Under the membrane of a vacuum filter holder lies a porous disc, and this ring carries it. All heights are from the ring's top face, where the membrane lies.

- Porous disc: 40.1 mm across, 2 mm thick, flush with the top, held without glue. Vacuum presses it down with 89 N.
- Seat in the base: 50.4 mm bore, floor 3.745 mm down. The floor has a 41 mm drain opening in its middle.
- An O-ring, 44 mm bore by 1.5 mm cord, seals between this ring and the floor. It needs 17% squeeze in that position and must never pass 25%, even if vacuum pulls the ring lower.
- The O-ring should come out with the ring when it is lifted for cleaning.
- Contact with samples, ethanol and steam at 121 °C.
- Yearly need: 2,000.

Two depths govern this ring: one sets the O-ring's squeeze and the other limits it. The rim is 2.5 mm thick, which leaves 1.245 mm above the floor, or 83% of the cord. A boss goes on to 3.625 mm. After 0.12 mm of sinking it lands on the floor and holds the squeeze at 25%. At 44.4 mm the boss is wider than the drain, so it has a floor to land on. It also stretches the O-ring by 0.9%, which keeps the ring on it when lifted.

The porous disc is pressed into a 40 mm bore with 0.1 mm of interference and rests on a ledge of 37 mm bore. The ledge is 1.5 mm wide and 1.6 mm thick, so 89 N shears it at only 89 / (π × 40 × 1.6) = 0.4 MPa.

The outside is 50.2 mm, 0.1 mm a side in the seat. I turn it from hollow 316 bar, which saves boring out the middle.

The part in CadQuery (millimetres):

```python
"""Support."""

import cadquery as cq

EDGE = 0.3
SUPPORT_D, SUPPORT_T, BOSS_D, LEDGE_D = 50.2, 2.5, 44.4, 37  # a solid rim round the frit, with the O-ring stretched over its boss
FRIT_D = 40
FRIT_T = 2
CORD = 1.5
FULL_SQUEEZE = 0.25
SUPPORT_H = SUPPORT_T + CORD * (1 - FULL_SQUEEZE)


def turned(*corners):
    """A body of revolution about z, through corners (radius, z)."""
    return cq.Workplane("XZ").polyline(corners).close().revolve(360, (0, 0), (0, 1))


def support_outside():
    """From the boss's end to the land under the membrane, which is z = 0."""
    r = SUPPORT_D / 2
    return [(BOSS_D / 2 - EDGE, -SUPPORT_H), (BOSS_D / 2, EDGE - SUPPORT_H), (BOSS_D / 2, -SUPPORT_T), (r - EDGE, -SUPPORT_T), (r, EDGE - SUPPORT_T), (r, -EDGE), (r - EDGE, 0)]


def support_inside():
    return [(FRIT_D / 2, 0), (FRIT_D / 2, -FRIT_T), (LEDGE_D / 2, -FRIT_T), (LEDGE_D / 2, -SUPPORT_H)]


result = turned(*support_outside(), *support_inside())
```
